A cross tube keeps the two arms of a folding pull-up bar parallel. This piece sits on each end of the tube and makes a joint that can be undone.

- The tube is a flat oval, 40 mm high and 20 mm wide, centred on the joint and permanently fixed to this piece. With both ends closed it would be sealed.
- The arm's inner face is flat over 74 mm of height.
- Two M10 bolts, level with the tube's centre and 32.5 mm to each side of it, come through the arm. Washers (20 mm) and nuts go on the tube's side.
- When the user swings, 120 N sideways at the bar puts 22 N m on the joint, about a vertical axis. It must not bend for good.
- 40,000 a year, for damp rooms.

Bending between bolt and tube sets the thickness. The swing loads a bolt with 22,000 / 65 = 340 N, acting 22.5 mm from the tube's side. Across a 45 mm high plate of 3 mm, that gives 340 × 22.5 / 67.5 = 113 MPa. At 2 mm it would be about 255 MPa, above the 235 MPa yield of mild steel. So it is a 3 mm plate in S235.

The outline is 96 × 45 mm. The height leaves a 2.5 mm ledge above and below the tube for the weld, and the length leaves about 10 mm of steel outside each 10.5 mm bolt hole. Corners are rounded by 3 mm, which suits the blanking punch.

A 6 mm hole in the middle vents the tube while it is welded and coated, and locates the plate in the welding fixture. One stroke of a compound die pierces and blanks the piece; powder coating follows welding.

The part in OpenSCAD (millimetres):

```openscad
// Flange.

$fn = 96;

m10_hole = 10.5;
flange_l = 96;
flange_h = 45;
flange_r = 3;
flange_pitch = 65;
sheet_t = 3;
pilot_d = 6; // locates the plate in the welding fixture, and vents the tube

module flange() {
    linear_extrude(sheet_t)
        difference() {
            offset(r = flange_r)
                square([flange_l - 2 * flange_r, flange_h - 2 * flange_r], center = true);
            circle(d = pilot_d);
            for (x = [-flange_pitch / 2, flange_pitch / 2])
                translate([x, 0])
                    circle(d = m10_hole);
        }
}

flange();
```
